The preload of a robot reducer's two output bearings is set by the distance between the rear bearing's inner ring and the shoulder of the end plate that clamps it. That gap is nominally 1.5 mm and varies by 0.25 mm either way from unit to unit; the piece that fills it surrounds a 140.02 mm seat and lies between a shoulder of 152 mm diameter and a ring face that is flat from 141.6 to 151 mm. It doesn't move against either neighbour, carries 7.8 kN of thrust besides the preload, and sits in grease. There are 5,000 reducers a year, each measured at assembly.

Each unit needs its own thickness, so the adjustment goes into a cheap flat ring and the bearing seats stay fixed. It is blanked from hardened spring steel strip and ground in grades from 1.25 to 1.75 mm, which cover the whole spread of the gap; the nominal piece is 1.5 mm.

The bore of 140.6 mm slips over the seat with 0.3 mm a side, because the ring needs no centring. The 150 mm outside stays within both the shoulder and the flat of the bearing ring.

The contact runs from 141.6 to 150 mm, about 1,920 mm². The 7.8 kN thrust adds only 4 MPa there, so the ring won't settle and lose preload. Grinding keeps the faces parallel, and the bearing ring is clamped square.

The model, in build123d:

```python
"""Preload spacer."""

from build123d import *

MAIN_BORE = 140
SPACER_T = 1.5  # ground in grades of 1.25 to 1.75, which set the preload
SPACER_OD = 150
SPACER_BORE = MAIN_BORE + 0.6
outer = SPACER_OD
bore = SPACER_BORE
thickness = SPACER_T

with BuildPart() as ring:
    with BuildSketch():
        Circle(outer / 2)
        Circle(bore / 2, mode=Mode.SUBTRACT)
    extrude(amount=thickness)

result = ring.part
```
